- The face to which a robot's tools are bolted; dealers change them repeatedly.
- Datum: the wrist reducer's output face, z outward. Output: recess 22 mm across and 2 mm deep; eight M3 threads on a 48 mm circle, the first at 22.5°.
- Tool side, ISO 9409-1-31.5-4-M5: rim 40 h8, recess 20 H7, four M5 threads on a 31.5 mm circle at 45°, and a 5 H7 pin hole on that circle at 0°. The tool face may lie at most 13 mm from the datum.
- Around the output stands a fixed ring, 1 mm behind the datum, with a 60.4 mm opening. At 90° it has a radial slot, 4 mm wide, that runs right across its face. A 4 mm gauge laid there must also find this part's zero position.
- Loads: 140 N at the tool face, 18 N m about the axis.
- Dust and splashes. 400 a year.

Tools come and go on this face, so its threads and pin hole have to last. That points to steel. C45 is turned from bar and blackened, and the 40 mm rim and 20 mm recess are cut in one chucking so that they run true.

At the back a 1.8 mm spigot centres the part in the reducer's 22 mm recess. The disc in front is 62 mm across and 6 mm thick. It overlaps the ring's 60.4 mm opening and shields it from direct splashes, except at the zero notch, which reaches 30.2 - 29 = 1.2 mm inside the opening's edge. What enters there is kept out of the reducer, a sealed unit, by its own seal.

Eight M3 screws sit in 6 mm counterbores, their heads just below the disc's face. They lie outside the 40 mm rim, so a tool never bears on them. At peak torque each holds 18 / (8 × 0.024) = 94 N by friction.

The rim brings the tool face to 11 mm, which gives the M5 threads over two diameters of steel. A half-round notch in the disc's edge at 90° has its floor 29 mm from the axis, in line with the ring's slot.

CAD program (build123d, mm):

```python
"""Tool flange."""

import math
from collections import namedtuple
from functools import cache
from build123d import *

LEAD_IN = 0.5
UP = (0, 0, 1)
DOWN = (0, 0, -1)


def ring(pcd, count, start=0, centre=(0, 0)):
    return [polar(pcd / 2, start + 360 * k / count, centre) for k in range(count)]


def polar(r, angle, centre=(0, 0)):
    return (centre[0] + r * math.cos(math.radians(angle)), centre[1] + r * math.sin(math.radians(angle)))


Gear = namedtuple("Gear", "kind size ratio rated peak od flange pcd count screw body depth out_z out_d out_pcd out_count out_screw hub bore recess recess_depth stub stub_pcd stub_screw grams")
GEAR6 = Gear("flat", 17, 50, 5.4, 18, 76, 7, 69, 6, 3, 60, 2, 19, 55, 48, 8, 3, 15, 8, 22, 2, 0, 0, 0, 420)
PLAY = 0.03
ZERO_D = 4  # width of the zero notch; the flange is at zero when a gauge of this width, laid in the ring's slot, enters the notch with its round edge
FLANGE_D, FLANGE_DISC, FLANGE_T = 62, 6, 11
ISO_RIM, ISO_RECESS, ISO_PCD, ISO_PIN = 40, 20, 31.5, 5  # ISO 9409-1-31.5-4-M5
Cut = namedtuple("Cut", "kind spots out d depth above pitch", defaults=(0, 0))
COARSE = {3: 0.5, 4: 0.7, 5: 0.8, 6: 1, 8: 1.25}
CLEAR = {3: 3.4, 4: 4.5, 5: 5.5, 6: 6.6, 8: 9, 10: 11}


def on_level(z, points):
    return [(x, y, z) for x, y in points]


def tapped(spots, out, size, depth, through=False, pitch=0):
    return Cut("tapped through" if through else "tapped", spots, out, size, depth, 0, pitch or COARSE[size])


def drilled(spots, out, d, depth, above=0):
    return Cut("drilled", spots, out, d, depth, above)


def reamed(spots, out, d, depth, blind=False):
    return Cut("reamed blind" if blind else "reamed", spots, out, d, depth)


def sunk(spots, out, d, above):
    """A counterbore or spot face whose floor lies at the spots."""
    return Cut("sunk", spots, out, d, 0, above)


def zero_notch(spot, out, length):
    """A half-round notch in an edge, whose inner end lies at the spot."""
    return sunk([spot], out, ZERO_D, length)


@cache
def cutter(kind, d, depth, above, pitch):
    r, core, top = d / 2, (d - pitch) / 2, above + 0.01
    section = [(0, top), (r, top), (r, -depth), (0, -depth)]
    if kind == "bored":
        section[1:2] = [(r + LEAD_IN + top, top), (r, -LEAD_IN)]
    if kind == "countersunk":
        section[1:2] = [(pitch / 2 + top, top), (r, r - pitch / 2)]
    if kind == "tapped":
        section[3:] = [(core, -depth), (core, -depth - 3 * pitch), (0, -depth - 3 * pitch - 0.6 * core)]
    if kind == "reamed blind":
        section[2:] = [(r, -depth - 0.8), (r - 0.1, -depth - 0.8), (r - 0.1, -depth - 1.5), (0, -depth - 1.5 - 0.6 * r)]
    return Solid.revolve(Face(Wire.make_polygon([(x, 0, z) for x, z in section])), 360, Axis.Z)


def cut(*cuts):
    for c in cuts:
        add([cutter(c.kind, c.d, c.depth, c.above, c.pitch).moved(Plane(spot, z_dir=c.out).location) for spot in c.spots], mode=Mode.SUBTRACT)


def output_ring(gear, centre=(0, 0)):
    return ring(gear.out_pcd, gear.out_count, 180 / gear.out_count, centre)


def lathe(profile):
    """Turns a half section (radius, z) about z in the part that is being built."""
    with BuildSketch(Plane.XZ) as section:
        Polygon(*profile, align=None)
    revolve(section.sketch, axis=Axis.Z)


FLANGE_GRIP, ISO_DEPTH = 2.8, 4
FLANGE_PROFILE = [(0, 0.2 - GEAR6.recess_depth), ((GEAR6.recess - PLAY) / 2 - LEAD_IN, 0.2 - GEAR6.recess_depth), ((GEAR6.recess - PLAY) / 2, 0.2 - GEAR6.recess_depth + LEAD_IN), ((GEAR6.recess - PLAY) / 2, 0), (FLANGE_D / 2, 0), (FLANGE_D / 2, FLANGE_DISC - LEAD_IN),
                  (FLANGE_D / 2 - LEAD_IN, FLANGE_DISC), ((ISO_RIM - PLAY) / 2, FLANGE_DISC), ((ISO_RIM - PLAY) / 2, FLANGE_T - LEAD_IN), ((ISO_RIM - PLAY) / 2 - LEAD_IN, FLANGE_T), (ISO_RECESS / 2 + LEAD_IN, FLANGE_T), (ISO_RECESS / 2, FLANGE_T - LEAD_IN),
                  (ISO_RECESS / 2, FLANGE_T - ISO_DEPTH), (0, FLANGE_T - ISO_DEPTH)]
FLANGE_CUTS = [sunk(on_level(FLANGE_GRIP, output_ring(GEAR6)), UP, 6, FLANGE_DISC - FLANGE_GRIP), drilled(on_level(FLANGE_GRIP, output_ring(GEAR6)), UP, CLEAR[GEAR6.out_screw], FLANGE_GRIP),
               tapped(on_level(FLANGE_T, ring(ISO_PCD, 4, 45)), UP, 5, FLANGE_T + GEAR6.recess_depth, True), reamed(on_level(FLANGE_T, ring(ISO_PCD, 1)), UP, ISO_PIN, FLANGE_T + GEAR6.recess_depth),
               zero_notch((0, FLANGE_D / 2, FLANGE_DISC + 0.2), DOWN, FLANGE_DISC + 0.2)]
profile = FLANGE_PROFILE
cuts = FLANGE_CUTS

with BuildPart() as piece:
    lathe(profile)
    cut(*cuts)

result = piece.part
```
